- A short, stout antenna on top of a robot's head; it is decoration only.
- Datum: floor of a round recess in the head, 28.6 mm across, with a 4.5 mm hole in its middle through 5 mm of nylon. The screw comes from inside.
- Carries a ball 26 mm across, centred 65 mm up. The ball has a flat underside at 56 mm, with a bore 8.2 mm wide and 10 deep.
- Children reach for the ball: 100 N sideways on it.
- Painted in the head's colour; the ball isn't painted.
- 10 a year.

Someone will grab this, so I make it a solid cone, 28 mm at the foot and 21 at the top. It weighs under 30 g in sintered PA12, which is too little to be worth hollowing.

On top an 8 mm peg, 9.5 mm long, takes the ball, which is bonded on after painting. With 100 N at the ball's centre, the peg's root 9 mm below sees 0.9 N m, about 18 MPa, well below what PA12 bears.

The foot stands in the recess with 0.3 mm all round. An M4 threaded insert sits in a 5 mm hole, 12 deep. The same 100 N acts 65 mm up and levers over the foot's edge, 14 mm from the screw, so it pulls on the insert with about 460 N. I want that pulled in a test.

CAD program (CadQuery, mm):

```python
"""Antenna."""

import cadquery as cq

ANTENNA_LENGTH = 55
ANTENNA_FOOT_D = 28
ANTENNA_TIP_D = 21

result = (
    cq.Workplane("XZ")
    .polyline([(0, 0), (ANTENNA_FOOT_D / 2, 0), (ANTENNA_TIP_D / 2, ANTENNA_LENGTH + 1), (4, ANTENNA_LENGTH + 1), (4, ANTENNA_LENGTH + 10),
               (3.5, ANTENNA_LENGTH + 10.5), (0, ANTENNA_LENGTH + 10.5)])
    .close()
    .revolve(360, (0, 0), (0, 1))
    .cut(cq.Workplane("XY").circle(5 / 2).extrude(12))
)
```
